Each of a gripper's three radial jaws, 120° apart, carries a customer's finger and travels 6 mm outward from closed. From the gripper's axis with the jaw closed, and from the jaw's underside: it slides in an anodised T-slot 18.47 × 8.97 mm with a 10.8 mm neck, and a driving hook (10 mm wide, 2.96 thick, joined to the arm behind it by a web 5 wide and 3.2 long) leans 40° inward from upright, its outer face crossing the underside 14.8 mm out. The hook reaches 6.1 mm up, rises 7.2 to open and pulls with up to 659 N square to its slope, on as little as 3.9 mm of length when open. On top, a finger has M4 screws at 15 and 30 mm and a 6.5 mm tongue at 22.5, notched for a 6 × 6 mm roller; it may push outward with 260 N, 64 mm above the jaw. A fixed cover lies 14.3 to 15.5 mm up, inside radius 10.3, and a switch below must sense the outer end. We need 3,000 a year in greased, dry service.

Sliding wear and a small, hard-worked hook slot ask for a hard skin on a tough core. So the jaw is milled from 16MnCr5 flat bar, case hardened, ground on its guiding faces and blackened.

The flange is 18.44 × 8.94 mm, which leaves 0.03 mm of play in width and in height. The nose starts 3.8 mm from the axis, and its corners are cut off to clear the other two jaws. Behind the pads the top drops to 14 mm, so the nose passes under the cover.

The hook slot is 12 mm wide and open over 5.4 mm, with lips 3 mm thick that taper toward the nose. In the worst case the hook pulls where they average about 2 mm, and each lip bends to about 330 × 2.15 / (3.9 × 2² / 6) = 273 MPa, well below this steel's yield.

Two pads at 15.8 mm carry the finger, with a groove 3 mm deep for its tongue. The roller is pressed onto a flat floor and stands 1.5 mm proud in the groove. An arched relief 1.7 mm high under the outer end gives the switch its step.

The model, in CadQuery:

```python
"""Jaw."""

from math import cos, radians, sin, tan

import cadquery as cq

HOOK_ANGLE = 40  # from the body's axis
HOOK_RATIO = tan(radians(HOOK_ANGLE))
COAT = 0.03  # hard anodising; half grows outward on each wall, so a slot or bore closes by this much, which comes off its mate
GUIDE_PLAY = 0.03
SLOT_W = 18.5
SLOT_H = 9
SEAT_STOCK = 0.2  # a pin's hole is drilled this much narrower, then reamed or ground
JAW_X, JAW_H, NECK_W = 34, 15.8, 10.5
FLANGE_W, FLANGE_H = SLOT_W - COAT - GUIDE_PLAY, SLOT_H - COAT - GUIDE_PLAY
PAD_X, CROSS_W, CROSS_DEPTH = 11, 6.5, 3
PIN_X = (PAD_X + JAW_X) / 2
PIN_D, PIN_L, PIN_PROUD, PIN_EDGE = 6, 6, 1.5, 0.3  # DIN 5402 roller; the finger's tongue fits the cross groove, and a notch in the tongue fits the pin
PIN_SEAT_D, PIN_MOUTH = PIN_D - 0.02, 6.4  # pressed home onto a flat floor
FINGER_THREAD, FINGER_PITCH, FINGER_MOUTH = 4, 15, 4.3
FINGER_TAP, FINGER_DRILL = 6, 7.3
JAW_CHAMFER = 0.4
ARCH_R, ARCH_H = 10, 1.7  # relief whose step trips the proximity switch
ARCH_L = 5
NOSE_X, NOSE_CHAMFER, TONGUE_Z = 3.8, 3.4, 14  # the nose stays under the cover all through the stroke
HOOK_X, HOOK_T, LIP_T = NOSE_X + 11, 3, 3  # slanted T-slot: its back at the underside, its depth, its lips
HOOK_SLOT_W, HOOK_NECK_W, HOOK_FILLET = 12, 5.4, 0.5  # the slot's round corners run out well beside the root of the jaw's neck
LIP_LAND = 0.5  # the lips end blunt at the slot's mouth
LIP_END = (HOOK_X - NOSE_X) / sin(radians(HOOK_ANGLE)) - (HOOK_T + LIP_LAND) / HOOK_RATIO  # up the slope
PITCH = {3: 0.5, 4: 0.7, 5: 0.8, 6: 1}  # ISO metric coarse
DRILL_POINT = 140
FAR = 80  # a cut that goes through everything


def turned(places, profile):
    """Holes revolved from a profile of radii and heights."""
    hole = cq.Workplane("XZ").polyline(profile).close().revolve(360, (0, 0), (0, 1))
    return cq.Workplane().pushPoints(places).eachpoint(hole.val())


def tapped(places, d, tap, drill, mouth):
    """Blind threads with their core holes and countersunk mouths."""
    sink = (mouth - d) / 2
    core = (d - PITCH[d]) / 2
    point = core * tan(radians(90 - DRILL_POINT / 2))
    return turned(
        places,
        [(0, 0), (mouth / 2, 0), (d / 2, -sink), (d / 2, -tap), (core, -tap), (core, -drill), (0, -drill - point)],
    )


def pin_seats(places, d, fit, depth, runout, mouth):
    """Press fits whose flat floor stops the pin; the fit ends where the pin's chamfer begins."""
    drilled = (d - SEAT_STOCK) / 2
    return turned(
        places,
        [
            (0, 0),
            (mouth / 2, 0),
            (fit / 2, -(mouth - fit) / 2),
            (fit / 2, runout - depth),
            (drilled, runout - depth),
            (drilled, -depth),
            (0, -depth),
        ],
    )


# Looks outward and leans toward the axis; its y is up the slope
hook = cq.Plane(
    origin=(HOOK_X, 0, 0),
    xDir=(0, 1, 0),
    normal=(cos(radians(HOOK_ANGLE)), 0, sin(radians(HOOK_ANGLE))),
)

# T-section
section = cq.Workplane("YZ", origin=(NOSE_X, 0, 0))
neck = section.moveTo(0, JAW_H / 2).rect(NECK_W, JAW_H).extrude(JAW_X - NOSE_X)
jaw = (
    cq.Workplane("YZ", origin=(NOSE_X, 0, 0))
    .moveTo(0, FLANGE_H / 2)
    .rect(FLANGE_W, FLANGE_H)
    .extrude(JAW_X - NOSE_X)
    .edges("|X")
    .chamfer(JAW_CHAMFER)
    .union(neck)
)

# The nose's corners clear the other two jaws
jaw = jaw.cut(
    cq.Workplane()
    .pushPoints([(NOSE_X, s * FLANGE_W / 2) for s in (-1, 1)])
    .polygon(4, 2 * NOSE_CHAMFER)
    .extrude(FAR, both=True)
)

# Tongue and cross groove leave the two pads
jaw = jaw.cut(
    cq.Workplane("XZ")
    .moveTo(0, TONGUE_Z + FAR / 2)
    .rect(2 * PAD_X, FAR)
    .moveTo(PIN_X, JAW_H - CROSS_DEPTH + FAR / 2)
    .rect(CROSS_W, FAR)
    .extrude(FAR, both=True)
)
jaw = jaw.edges(">Z or (>X exc <Z)").chamfer(JAW_CHAMFER)

# Arched relief
jaw = jaw.cut(cq.Workplane("YZ", origin=(JAW_X, 0, ARCH_H - ARCH_R)).circle(ARCH_R).extrude(-ARCH_L))

# Slanted T-slot for the wedge's hook
slot = cq.Sketch().rect(HOOK_SLOT_W, HOOK_T).vertices().fillet(HOOK_FILLET)
jaw = jaw.cut(
    cq.Workplane(cq.Plane(hook.toWorldCoords((0, 0, -HOOK_T / 2)), hook.xDir, hook.yDir))
    .placeSketch(slot)
    .extrude(FAR, both=True)
)
for below, width, depth in ((HOOK_T, HOOK_NECK_W, LIP_T), (HOOK_T + LIP_T, FAR, FAR)):
    jaw = jaw.cut(cq.Workplane(hook).workplane(offset=-below).rect(width, FAR).extrude(-depth))
jaw = jaw.cut(
    cq.Workplane(hook)
    .workplane(offset=-HOOK_T / 3)
    .moveTo(0, LIP_END + FAR / 2)
    .rect(FAR, FAR)
    .extrude(-FAR)
)

# Finger threads and the pin's seat
jaw = jaw.cut(
    tapped(
        [(PIN_X + s * FINGER_PITCH / 2, 0, JAW_H) for s in (-1, 1)],
        FINGER_THREAD,
        FINGER_TAP,
        FINGER_DRILL,
        FINGER_MOUTH,
    )
)
jaw = jaw.cut(
    pin_seats([(PIN_X, 0, JAW_H - CROSS_DEPTH)], PIN_D, PIN_SEAT_D, PIN_L - PIN_PROUD, PIN_EDGE, PIN_MOUTH)
)

result = jaw
```
